This lid closes the gearbox that turns a toy robot's torso, carries its motor, and fixes the whole unit inside the chest. With the output axis as origin and the case's rim as zero, the motor stands outside at (22.5, 0): a can 20.1 mm across and 15.1 mm over its flats, which face along x, 25 mm long, with a 6.1 by 1.6 mm front boss. Inside, a 3 mm fixed shaft at (11.25, 5.45) stands 1 mm proud of the rim and carries a gear 19.7 mm across, its teeth from 0.6 mm down, a 3 mm turning shaft at the origin carries a loose gear whose top must stay 3 mm down, and the case has a 1.4 mm wall along the lid's edge and bosses for 2.6 mm screws at (10, −10) and (0, 14.4); the chest offers a screw pillar along x, ending at x 12.05, y 17, 7.5 mm outside the rim, and ribs that cradle the gearbox, hold it along its axis and stop the motor 0.3 mm behind its rear bearing; a pinion on the turning shaft, 24 mm inside the rim, loads that shaft sideways with 10 N, and the yearly need is 100,000.

Motor, shafts and fixing all refer to one 2 mm ABS plate, so gear centres don't depend on assembly.

The motor sits in a cup 16 mm high, shaped to the can's flats so that it can't turn. The cup fits with 0.03 mm a side at its foot and opens to about 0.2 mm at the mouth: that is the mould's draft, and it also guides the motor in. A 5 mm post reaches 3 mm down round the output shaft and stops the loose gear. Three keys, 1.2 mm deep, guide the lid into the case with 0.2 mm of play; the two shafts, which sit in both, then place it.

The chest's screw lies across the mould's draw. The 2 mm tab for it therefore has a slot open at its end instead of a hole, and the mould needs no side core.

The part in FreeCAD (millimetres):

```python
"""Waist lid. A forked tab screws the waist's gearbox into the chest."""

import math
import FreeCAD as App
import Part
from FreeCAD import Vector

DRAFT = 0.7
CLEAR_D = 2.9
FLOOR = 2


def outline(points, z, inset=0):
    """A closed convex outline through counterclockwise corners (x, y, radius), moved inward by inset."""
    spots, corners = [Vector(p[0], p[1], z) for p in points], []
    for k, spot in enumerate(spots):
        a = (spot - spots[k - 1]).normalize()
        b = (spots[(k + 1) % len(spots)] - spot).normalize()
        spot = spot + Vector(-a.y - b.y, a.x + b.x, 0) * (inset / (1 + a.dot(b)))
        turn = math.atan2(a.cross(b).z, a.dot(b))
        r = max(points[k][2] - inset, 0.2) if points[k][2] else 0
        run, bulge = r * math.tan(turn / 2), r / math.cos(turn / 2) - r
        corners.append([spot - a * run, spot + (b - a).normalize() * bulge, spot + b * run] if r else [spot])
    edges = []
    for this, following in zip(corners, [*corners[1:], corners[0]]):
        if len(this) == 3:
            edges.append(Part.Arc(*this).toShape())
        edges.append(Part.LineSegment(this[-1], following[0]).toShape())
    return Part.Wire(edges)


def rect(x0, x1, y0, y1, r=0):
    return [(x0, y0, r), (x1, y0, r), (x1, y1, r), (x0, y1, r)]


def pad(points, tip, root, draft=DRAFT):
    """A drafted prism that has the outline's size at its tip and grows toward its root."""
    grown = abs(root - tip) * math.tan(math.radians(draft))
    return Part.makeLoft([outline(points, tip), outline(points, root, -grown)], True, True)


def peg(x, y, d, tip, root, draft=DRAFT):
    """A drafted round pin, of diameter d at its tip."""
    h, at, way = abs(root - tip), Vector(x, y, tip), Vector(0, 0, root - tip)
    if draft:
        return Part.makeCone(d / 2, d / 2 + h * math.tan(math.radians(draft)), h, at, way)
    return Part.makeCylinder(d / 2, h, at, way)


DC_MOTOR_D = 20.1  # can diameter
DC_MOTOR_FLATS = 15.1  # over the can's flats
DC_MOTOR_BOSS = 6.1  # boss round the shaft, diameter
MODULE = 0.5
PINION_TEETH = 12
WHEEL_TEETH = 38
CENTRES, MOTOR_X = MODULE * (PINION_TEETH + WHEEL_TEETH) / 2, 22.5
LAY = (MOTOR_X / 2, math.sqrt(CENTRES**2 - MOTOR_X**2 / 4))
GEAR_STEP = 2.8
FIRST_GEAR_Z = -0.6
SHAFT_D = 3
RUN = 0.1
CASE = [(-12.3, -13, 12), (31.7, -13, 5), (31.7, 12, 6), (20, 17.8, 8), (-3, 17.8, 4), (-12.3, 8, 10)]
LID_T = 2
CUP_H = 16
CASE_SCREWS, WAIST_TAB = [(10, -10), (0, 14.4)], (10, 17, 7.5)


def motor_outline(play, z):
    """The 130 motor's can, flats toward X."""
    r, flat = DC_MOTOR_D / 2 + play, DC_MOTOR_FLATS / 2 + play
    h = math.sqrt(r * r - flat * flat)
    a, b = Vector(MOTOR_X + flat, h, z), Vector(MOTOR_X - flat, h, z)
    c, d = Vector(MOTOR_X - flat, -h, z), Vector(MOTOR_X + flat, -h, z)
    return Part.Wire([
        Part.Arc(a, Vector(MOTOR_X, r, z), b).toShape(),
        Part.LineSegment(b, c).toShape(),
        Part.Arc(c, Vector(MOTOR_X, -r, z), d).toShape(),
        Part.LineSegment(d, a).toShape(),
    ])


def motor_prism(tip_play, root_play, tip, root):
    return Part.makeLoft([motor_outline(tip_play, tip), motor_outline(root_play, root)], True, True)


def gear_lid(ear):
    lid = pad(CASE, LID_T, 0, 0).fuse(pad(ear, LID_T, 0, 2))
    lid = lid.fuse([motor_prism(1.4, 1.6, LID_T + CUP_H, 1), peg(0, 0, 5, FIRST_GEAR_Z - GEAR_STEP + 0.4, 1)])
    lid = lid.cut(motor_prism(0.03, 0.2, LID_T, LID_T + CUP_H + 1))
    lid = lid.cut([
        peg(MOTOR_X, 0, DC_MOTOR_BOSS + 0.1, -1, 3, 0),
        peg(*LAY, SHAFT_D, 1.05, -1, 0),
        peg(0, 0, SHAFT_D + RUN, -3.2, 3, 0.55),
        *(peg(x, y, CLEAR_D, -1, 3, 0) for x, y in CASE_SCREWS),
    ])
    keys = [rect(28.6, 30.1, -4, 4), rect(16, 22, -11.4, -10), rect(15.5, 18, 14.9, 16.2)]
    lid = lid.fuse([pad(o, -1.2, 1, 0) for o in keys])  # keys that guide the case on, 0.2 mm clear of its wall
    return lid.removeSplitter()


x, y, z = WAIST_TAB
lid = gear_lid(rect(x - 3, x + FLOOR + 3, y - 4, y + 4.2, 1.5))
lid = lid.fuse(pad(rect(x, x + FLOOR, y - 3.6, y + 3.6), z + 2.6, 1, 0.55))
lid = lid.cut(pad(rect(x - 1, x + FLOOR + 1, y - CLEAR_D / 2, y + CLEAR_D / 2), z - CLEAR_D / 2, z + 4, 0.55))

result = lid
Part.show(result)
```
